Design the large gear of a toy car's only reduction, 4.5:1. All positions are from the collar on the axle against which the gear stops.

The axle has a 1.4 mm seat (+0/-0.045), 3.5 mm long from the collar, knurled to 1.5 mm. To get there the gear must slide freely over a 1.3 mm knurl.

The pinion is nylon: 8 teeth, module 0.3, 20 degrees, profile shift +0.45, 3.21 mm over its tips, 1.71 mm at its root. Its teeth run from 1 to 4 mm. Centres are 6.6 mm, ±0.12. The gear can wander 0.3 mm sideways and the pinion 0.15 mm.

It runs dry in a well of 5.9 mm radius. Torque is 0.21 mN m at most, and every bit of friction costs us sun. 50,000 a year.

Friction matters and load does not: 0.21 mN m at 5.4 mm radius is 0.04 N on a tooth. Acetal runs dry and easily on nylon, and injection moulding gives the fine teeth at low cost.

The ratio asks for 36 teeth. A profile shift of -0.45 balances the pinion's, so the centres stay at 6.6 mm. The gear is 11.2 mm across and clears the well by 0.3 mm. Its tips stay 0.15 mm off the pinion's root, a little more than the centres can vary. Backlash of 0.12 mm comes off these teeth.

The teeth are 2 mm wide, centred on the pinion's 3 mm. That leaves 0.5 mm on each side, enough for 0.45 mm of wander.

The bore is 1.37 mm, which passes the 1.3 mm knurl and grips the seat. The hub uses the full 3.5 mm of seat, and a 1 mm web joins it to the toothed rim. Gates sit on the hub, away from the teeth.

The part in CadQuery (millimetres):

```python
"""Axle gear. Teeth from z = 0 up; the hub stands out on the upper side, which goes onto the axle first and stops against the collar at z = 3.5."""

import cadquery as cq
from math import acos, cos, pi, radians, sin, tan

ROOT_R = 0.3
AXLE_CHAMFER = 0.15
MODULE = 0.3
GEAR_TEETH = 36
SHIFT = 0.45
PRESSURE_ANGLE = 20
GEAR_ADDENDUM = 1.1
TOOTH_DEPTH = 2.5
BACKLASH = 0.12
GEAR_GRIP = 0.03
GEAR_W, GEAR_WEB, GEAR_RIM_D, GEAR_HUB_D, GEAR_HUB_L = 2, 1, 8, 3.4, 3.5
GEAR_SEAT_D = 1.4


def spur(teeth, shift, addendum, thinned=0.0):
    """Involute teeth; one of them points along x."""
    alpha, pitch_r = radians(PRESSURE_ANGLE), MODULE * teeth / 2
    base_r, tip_r = pitch_r * cos(alpha), pitch_r + MODULE * (addendum + shift)
    root_r = tip_r - MODULE * TOOTH_DEPTH
    thick = MODULE * (pi / 2 + 2 * shift * tan(alpha)) - thinned

    def flank(r):
        turn = acos(min(base_r / r, 1))
        return thick / (2 * pitch_r) + tan(alpha) - alpha - tan(turn) + turn

    def polar(r, angle):
        return r * cos(angle), r * sin(angle)

    start = max(base_r, root_r)
    foot = flank(start)
    radii = [start + (tip_r - start) * (k / 4) ** 1.5 for k in range(5)]
    gap = 2 * pi / teeth
    face = cq.Workplane("XY").moveTo(*polar(root_r, -foot))
    for k in range(teeth):
        middle = 2 * pi * k / teeth
        if start > root_r:
            face = face.lineTo(*polar(start, middle - foot))
        face = (
            face.spline([polar(r, middle - flank(r)) for r in radii[1:]], includeCurrent=True)
            .threePointArc(polar(tip_r, middle), polar(tip_r, middle + flank(tip_r)))
            .spline([polar(r, middle + flank(r)) for r in radii[-2::-1]], includeCurrent=True)
        )
        if start > root_r:
            face = face.lineTo(*polar(root_r, middle + foot))
        face = face.threePointArc(polar(root_r, middle + gap / 2), polar(root_r, middle + gap - foot))
    return face.close()


recess = (GEAR_W - GEAR_WEB) / 2
recess_disc = cq.Workplane("XY").circle(GEAR_RIM_D / 2).extrude(recess)
hub = cq.Workplane("XY").circle(GEAR_HUB_D / 2).extrude(GEAR_HUB_L)

gear = (
    spur(GEAR_TEETH, -SHIFT, GEAR_ADDENDUM, BACKLASH)
    .extrude(GEAR_W)
    .cut(recess_disc)
    .cut(recess_disc.translate((0, 0, GEAR_W - recess)))
    .union(hub)
)
gear = gear.edges(
    cq.selectors.BoxSelector((-1, -1, recess - 0.01), (1, 1, GEAR_W - recess + 0.01))
).fillet(ROOT_R)
gear = gear.faces(">Z").workplane(origin=(0, 0, GEAR_HUB_L)).hole(GEAR_SEAT_D - GEAR_GRIP)
gear = gear.faces(">Z").edges(cq.selectors.RadiusNthSelector(0)).chamfer(AXLE_CHAMFER)

result = gear
```
